- Holds the upper loop of an extension spring on the side of a small swinging arm.
- Datum: the arm's side face, which has a reamed 2.00 mm hole, 7 mm deep.
- The spring hangs across the pin with its centre line 5.75 mm out from that face, so that its coils pass a turning hub.
- Spring: 0.6 mm wire, loops 3.1 mm inside. It pulls with up to 10 N and moves with the arm two million times a year.
- The loop must go on by hand and not wander along the pin.
- A second pin stands in a like hole, 10 mm deep, in a neighbouring carriage, and carries no spring.
- Indoors, dry; 80 a year in all.

The spring's loop decides the outer end. A 3 mm head just passes through the 3.1 mm loop, and behind it a neck 2 mm thick and 1.5 long catches the wire. The neck's middle lies 5.75 mm from the shoulder, where the spring has to hang.

At the arm the pin steps down to a shank 4 mm long. The 3 mm shoulder stops against the arm's face, so the distance needs no setting. The shank is 0.03 mm under the hole and is held with retaining compound, because pressing it in would load the thin neck.

The highest stress is at the mouth of the hole: 10 N x 5.75 mm on a 1.97 mm shank gives 77 MPa, which is modest for stainless 303. That steel turns well, and the whole pin is a round shape made in one chucking from bar.

CAD program (FreeCAD, mm):

```python
"""Anchor pin."""

import FreeCAD as App
import Part
from FreeCAD import Vector

LEAD_IN = 0.3
BOND = 0.03  # the gap that retaining compound fills
PIN_D = 2
ANCHOR_D, ANCHOR_NECK_D, ANCHOR_NECK_L, ANCHOR_HEAD_L = 3, 2, 1.5, 1.5
ANCHOR_L, ANCHOR_SHANK_L = 8, 4


def half_section(corners):
    """The (radius, z) outline of a turned piece."""
    points = [Vector(r, 0, z) for r, z in corners]
    return Part.Face(Part.makePolygon([*points, points[0]]))


def anchor_end(end):
    """The necked end that takes a spring's loop."""
    r, neck, head = ANCHOR_D / 2, ANCHOR_NECK_D / 2, end - ANCHOR_HEAD_L
    return [(r, head - ANCHOR_NECK_L), (neck, head - ANCHOR_NECK_L), (neck, head), (r, head), (r, end - LEAD_IN), (r - LEAD_IN, end), (0, end)]


def plain_shank(d, length):
    r = d / 2
    return [(0, -length), (r - LEAD_IN, -length), (r, LEAD_IN - length), (r, 0)]


section = half_section([*plain_shank(PIN_D - BOND, ANCHOR_SHANK_L), (ANCHOR_D / 2, 0), *anchor_end(ANCHOR_L)])
pin = section.revolve(Vector(0, 0, 0), Vector(0, 0, 1), 360)

result = pin
Part.show(result)
```
